Each jaw of a table-top gripper hangs beneath an acrylic plate and needs something to turn on. Measure downward from the plate's underside, in mm.

The jaw is 3 thick, give or take 0.3, with a reamed 5.00 hole, and lies from 6.0 to 9.0. An M3 flanged screw, head 6.9 across, comes up from below through the pivot and a 3.2 hole in the plate into a threaded standoff above. It is limited to 0.15 N m. The plate's nearest edge is 4.4 from the axis.

A moving link passes at depths from 2.1 to 5.5, with its edge as close as 4.0 to the axis.

A knock on the jaw puts 90 N sideways on the pivot, 7.5 down. The jaw must stay free with the screw tight, and run dry. Make it for 400 a year.

Three levels set three diameters on one piece turned from brass bar.

Where the jaw runs, the journal is 4.95 across and 3.4 long. That gives 0.05 of running play and 0.4 endways, so a jaw 0.3 over thickness still turns. The screw's head closes the lower end without pinching it.

Where the link passes, the shank is 6.5 across and clears the link by 0.75. It also forms the jaw's upper shoulder. A shank of 8 would touch the link.

Against the plate, the seat widens to 8. It is 1.5 thick, so it ends above the link's level, and it still fits inside the plate's edge. The knock makes 90 × 7.5 = 675 N mm. The screw clamps with roughly 250 N, and over a radius of 4 that resists 1,000 before the bush tips over the seat's rim. The seat's far side starts to open sooner, at 250 × (8² + 3.2²) / (8 × 8) = 290, so the knock rocks the bush slightly and the clamp closes the gap again. The wide seat also keeps the pressure on the acrylic near 6 MPa.

The whole is 9.2 long with a 3.2 bore. A 0.3 chamfer leads the jaw on.

The part in CadQuery (millimetres):

```python
"""Pivot bush. The pivot screw clamps its seat to the plate; the jaw turns on its journal.

z = 0 is the journal's lower end, 9.2 below the plate's underside, and z points up.
BASE_Z and JAW_Z are the heights of the plate's and the jaw's undersides above the table.
"""

import cadquery as cq

ACRYLIC = 3  # extruded sheet, ISO 7823-2, which strays by 0.3 at most; annealed after cutting
M3_HOLE = 3.2
BASE_Z = 22.5
JAW_Z = 13.5
BORE = 5
RUN_PLAY = 0.05
END_PLAY = 0.4  # more than the sheet's thickness strays
JOURNAL_D, JOURNAL_L = BORE - RUN_PLAY, ACRYLIC + END_PLAY
BUSH_CHAMFER = 0.3
BUSH_D, BUSH_SEAT_D, BUSH_SEAT_T = 6.5, 8, 1.5
BUSH_Z = JAW_Z - END_PLAY / 2
BUSH_L = BASE_Z - BUSH_Z

bush = (
    cq.Workplane("XY")
    .circle(JOURNAL_D / 2)
    .extrude(JOURNAL_L)
    .faces(">Z")
    .workplane()
    .circle(BUSH_D / 2)
    .extrude(BUSH_L - JOURNAL_L - BUSH_SEAT_T)
    .faces(">Z")
    .workplane()
    .circle(BUSH_SEAT_D / 2)
    .extrude(BUSH_SEAT_T)
    .faces("<Z")
    .edges()
    .chamfer(BUSH_CHAMFER)
    .faces(">Z")
    .workplane()
    .hole(M3_HOLE)
)

result = bush
```
